The water tank of our chiller has an access opening, and we need the plate that closes it and carries three sensors. It lifts straight up for servicing. The water may be at 8 °C with up to 30% glycol, and the plate gets no lagging.

In mm from the cabinet's front left corner, x right, y back:
- Opening: x 103 to 195, y 200 to 320.
- Six M4 nuts stand 2 high on the tank's lid, 7.9 across, at x = 95 and 203, y = 192, 260 and 328. A foam gasket lies round them.
- Temperature probe at (120, 250) and thermostat at (150, 285): M10x1, 10 mm of thread, each with a washer 1 thick on top and a nut 3 thick below.
- Float switch at (155, 220): M10x1, put in from below.

The fill neck's flange ends at y = 172. A lagged pipe overhead passes the right rear corner at x = 212. 400 a year.

This plate stays bare over cold water, so I want a material that conducts heat poorly and gathers less condensation than steel. Acetal does that, stands water and glycol, and can be laser cut from sheet, so 400 a year need no mould.

It is 5 mm thick. Washer, plate and nut then take 1 + 5 + 3 = 9 mm of the probes' 10 mm thread. With more than 6 mm of plate the nuts would no longer be filled.

The outline is 124 by 152 mm, 16 mm past the opening on every side. That covers the gasket and leaves 5.5 mm of plate outside each screw hole. The right edge, at x = 211, just passes the lagged pipe when the hatch is lifted.

The six screw holes are 5 mm. The plate comes to rest on the nuts, so tightening can't crush the gasket. The sensors' holes are 10.5 mm, a free fit for M10.

The part in FreeCAD (millimetres):

```python
"""Hatch. Lifts out with the three sensors, and lets a hand into the tank."""

import FreeCAD as App
import Part
from FreeCAD import Vector

T = 1.2
M4_CLEAR = 5
RIM_Z = 460
SQUEEZED = 2
LID_Z = RIM_Z + SQUEEZED
LID_TOP = LID_Z + T
HATCH_AT = (149, 260)
HATCH = (124, 152)
HATCH_T = 5
HATCH_Z = LID_TOP + SQUEEZED
HATCH_SCREWS = [(x, y) for x in (-54, 54) for y in (-68, 0, 68)]
PROBE = (120, 250)
LIMIT = (150, 285)
FLOAT = (155, 220)


def pierce(shape, places, d=M4_CLEAR):
    holes = [Part.makeCylinder(d / 2, HATCH_T, Vector(x, y, HATCH_Z)) for x, y in places]
    return shape.cut(holes)


x0, y0 = HATCH_AT
corner = Vector(x0 - HATCH[0] / 2, y0 - HATCH[1] / 2, HATCH_Z)
hatch = Part.makeBox(HATCH[0], HATCH[1], HATCH_T, corner)
upright = [e for e in hatch.Edges if e.BoundBox.ZLength > HATCH_T / 2]
hatch = hatch.makeFillet(1, upright)

hatch = pierce(hatch, [(x0 + x, y0 + y) for x, y in HATCH_SCREWS])
hatch = pierce(hatch, (PROBE, LIMIT, FLOAT), 10.5)

result = hatch
Part.show(result)
```
